Between a motor-driven hub and a cam that centres itself elsewhere, a loose coupling piece passes the torque. The two axes may lie up to 0.3 apart. z counts from the reducer's mounting face.

- Cam: face at z = 11, 63 across; two pockets on X, 8 wide, 3.3 deep, straight-sided out to radius 25.3.
- Hub: flange face at z = 13.5, 50 across, 3.85 thick; two slots on Y, 8 wide, straight-sided from radius 18.7 outward. Its 30 mm body passes through the middle.
- The mouths of pockets and slots are chamfered 0.3.
- About 0.03 of play at each face; it also takes the cam's thrust.
- The coupling may add at most 8 arc seconds at the output, after a 100:1 reduction.
- 4.9 N m at each start and stop; 4,000 rpm, greased.
- 3,000 a year.

An offset of 0.3 in any direction needs two sliding pairs at right angles: two lugs on X below the disc and two on Y above it. They sit on a 44 circle, 6 long, which leaves 0.3 of travel in pocket and slot.

The lugs are 7.96 wide in 8 mm slots. The play is 2 × 0.04 / 22 / 100 rad, or 7.5 arc seconds at the output. Each lug pushes with 4.9 / 0.044 = 110 N, about 8 MPa on its flank. Wear would add backlash, so the piece is 42CrMo4, hardened, with faces and flanks ground.

It starts as a turned ring and is milled down on both sides to leave the lugs. Neither cutter nor grinding wheel can leave a sharp corner between lugs and disc, so these corners have a radius of 0.2, which is also the most allowed. With flank and face both touching, the 0.3 chamfers of pockets and slots still clear it by (0.3 - 0.2) / √2 = 0.07. The disc is 2.44 thick, filling the 2.5 gap less its play. The 30.6 bore clears the hub by the same 0.3, and the 58 outside gives a broad thrust face against the cam; against the hub it ends at the flange's 50.

The part in build123d (millimetres):

```python
"""Oldham slider. Two lugs on X run in the cam, two on Y in the hub; the disc takes the cam's thrust toward the output."""

from build123d import *

LEAD_IN = 0.3
HUB_D = 30
HUB_FLANGE_Z = 13.5
CAM_END_Z = 11
FLOAT, END_PLAY = 0.3, 0.03  # the coupling's radial travel, and the play at each of its faces
SLIDER_D = 58
LUG_W, LUG_L, LUG_H, LUG_PCD, LUG_PLAY = 8, 6, 3, 44, 0.04  # the play comes to 7.5 arc seconds at the output
LUG_ROOT_R = 0.2  # at most, to clear the 0.3 chamfers of pockets and slots


def half_section(corners):
    """Half the section of a turned piece, from corners (diameter, z). A third size breaks the corner: a chamfer, or a radius if negative."""
    with BuildSketch(Plane.XZ) as section:
        Polygon(*[(d / 2, z) for d, z, *_ in corners], align=None)
        for d, z, size in sorted((corner for corner in corners if len(corner) == 3), key=lambda corner: corner[2]):
            corner = section.vertices().sort_by_distance((d / 2, z, 0))[0]
            chamfer(corner, size) if size > 0 else fillet(corner, -size)
    return section.sketch


low, high = CAM_END_Z + END_PLAY, HUB_FLANGE_Z - END_PLAY
bore = HUB_D + 2 * FLOAT
with BuildPart() as slider:
    revolve(half_section([(bore, low, LEAD_IN), (SLIDER_D, low, LEAD_IN), (SLIDER_D, high, LEAD_IN), (bore, high, LEAD_IN)]), Axis.Z)
    for z, height, start in ((high, LUG_H, 90), (low, -LUG_H, 0)):
        with BuildSketch(Plane.XY.offset(z)):
            with PolarLocations(LUG_PCD / 2, 2, start):
                Rectangle(LUG_L, LUG_W - LUG_PLAY)
        extrude(amount=height)
    lines = slider.edges().filter_by(GeomType.LINE).group_by(Axis.Z)  # from either end: the lugs' ends, their upright edges, their roots
    fillet(lines[2] + lines[-3], LUG_ROOT_R)
    ends = slider.edges().group_by(Axis.Z)
    chamfer(ends[0] + ends[-1], LEAD_IN)

result = slider.part
```
